Fifty times a year a 0.85 kg safety scanner has to be hung in a bumper corner and levelled by about 2° in tilt and roll, from outside, on the standing truck. Measure from the scanner's upright axis and from the height of its side threads. Its case is 106 mm wide, reaches 51 mm back and ends 21.5 mm below that height; a round head of 49 mm radius, with lights that add 1 mm, hangs further down. The M5 threads are in both sides of the case, 8 and 34 mm behind the axis. The cable leaves the back in the middle. The bumper's wall stands 61 mm behind the axis and reaches 66 mm to one side of it and 81 mm to the other; the floor in front of it is 67.5 mm below the threads.

The scanner has threads in its sides and the wall is behind it, so a U of 5 mm sheet links the two: laser-cut, with two folds. The arms are 34 mm high and stand 0.4 mm off the case on each side. The back keeps 3 mm from the wall, which is the room for levelling.

The adjusters must be reached from the front, past the scanner. So the back runs down below the case and spreads into two ears, 130 mm over both. There the screws sit 57 mm to each side, just outside the round head. Each ear has a slot for a fixing screw, between two tapped holes 26 mm apart for set screws. The set screws push on the wall and tilt the scan plane. The slots are 10 mm long for an M5 screw and let the cradle roll by about 2.5° each way. A 22 mm hole passes the cable.

The model, in FreeCAD:

```python
"""Scanner cradle. The set screws in its two ears tilt the scan plane, and the ears' slots roll it."""

import FreeCAD as App
import Part
from FreeCAD import Vector

SIDES = (1, -1)
CLEAR = {3: 3.4, 4: 4.5, 5: 5.5, 6: 6.6, 8: 9.0, 10: 11.0, 12: 13.5}
BUMPER_TOP = 224
BUMPER_T = 5
LIP_Z = 76
LIP_T = 8
BUMPER_LOW = LIP_Z + LIP_T
BUMPER_H = BUMPER_TOP - BUMPER_T - BUMPER_LOW
SCANNER = (102, 106, 116)
SCANNER_BACK, CRADLE_T, CRADLE_H, CRADLE_PLAY, CRADLE_SIDE_SCREWS = 58, 5, 34, 0.4, (-34, -8)
CRADLE_Y = SCANNER[1] / 2 + CRADLE_PLAY + CRADLE_T
LEVEL_Y = 57
LEVEL_Z = 108
LEVEL_SPAN = 26
SCANNER_LEAD_HOLE = 22


def block(x, y, front, r):
    """A block from x to front and y to each side, with its two upright back edges rounded."""
    box = Part.makeBox(front - x, 2 * y, CRADLE_H, Vector(x, -y, -CRADLE_H / 2))
    edges = [e for e in box.Edges if abs(e.CenterOfMass.x - x) < 1e-6 and abs(e.CenterOfMass.z) < 1e-6]
    return box.makeFillet(r, edges)


def hole(y, z, r):
    """A round cutter through the back."""
    return Part.makeCylinder(r, CRADLE_T, Vector(-SCANNER_BACK, y, z), Vector(1, 0, 0))


def slot(y, z, length, width):
    """An upright slot cutter through the back, with its overall length."""
    x, r, straight = -SCANNER_BACK, width / 2, (length - width) / 2
    a, b = Vector(x, y + r, z - straight), Vector(x, y + r, z + straight)
    c, d = Vector(x, y - r, z + straight), Vector(x, y - r, z - straight)
    wire = Part.Wire([
        Part.LineSegment(a, b).toShape(),
        Part.Arc(b, Vector(x, y, z + length / 2), c).toShape(),
        Part.LineSegment(c, d).toShape(),
        Part.Arc(d, Vector(x, y, z - length / 2), a).toShape(),
    ])
    return Part.Face(wire).extrude(Vector(CRADLE_T, 0, 0))


CRADLE_Z = BUMPER_LOW + BUMPER_H / 2
LEVEL_HOLES = [(side * LEVEL_Y, LEVEL_Z - CRADLE_Z) for side in SIDES]
LEVEL_SCREWS = [(y, z + way * LEVEL_SPAN / 2) for y, z in LEVEL_HOLES for way in SIDES]

y, front, neck = CRADLE_Y, CRADLE_SIDE_SCREWS[1] + 12, CRADLE_Y - 2 * CRADLE_T - 2
low, top = (LEVEL_Z - CRADLE_Z + way * (LEVEL_SPAN / 2 + 7.5) for way in (-1, 1))
half = [(LEVEL_Y + 8, low), (LEVEL_Y + 8, top), (neck, top), (neck, 0)]

cradle = block(-SCANNER_BACK, y, front, 2 * CRADLE_T).cut(
    block(-SCANNER_BACK + CRADLE_T, y - CRADLE_T, front, CRADLE_T))

corners = half + [(-u, v) for u, v in half[::-1]]
points = [Vector(-SCANNER_BACK, u, v) for u, v in corners]
ears = Part.Face(Part.makePolygon(points + points[:1])).extrude(Vector(CRADLE_T, 0, 0))
for u, r in ((LEVEL_Y + 8, 4), (neck, 2)):
    ears = ears.makeFillet(r, [
        e for e in ears.Edges
        if abs(e.CenterOfMass.x + SCANNER_BACK - CRADLE_T / 2) < 1e-6
        and abs(abs(e.CenterOfMass.y) - u) < 1e-6
        and min(abs(e.CenterOfMass.z - low), abs(e.CenterOfMass.z - top)) < 1e-6
    ])
cradle = cradle.fuse(ears).removeSplitter()

cutters = [hole(0, 0, SCANNER_LEAD_HOLE / 2)]
cutters += [hole(u, v, 2.5) for u, v in LEVEL_SCREWS]
cutters += [slot(u, v, 10, CLEAR[5]) for u, v in LEVEL_HOLES]
cutters += [Part.makeCylinder(CLEAR[5] / 2, 2 * y, Vector(x, -y, 0), Vector(0, 1, 0)) for x in CRADLE_SIDE_SCREWS]
for cutter in cutters:
    cradle = cradle.cut(cutter)

result = cradle.removeSplitter()
Part.show(result)
```
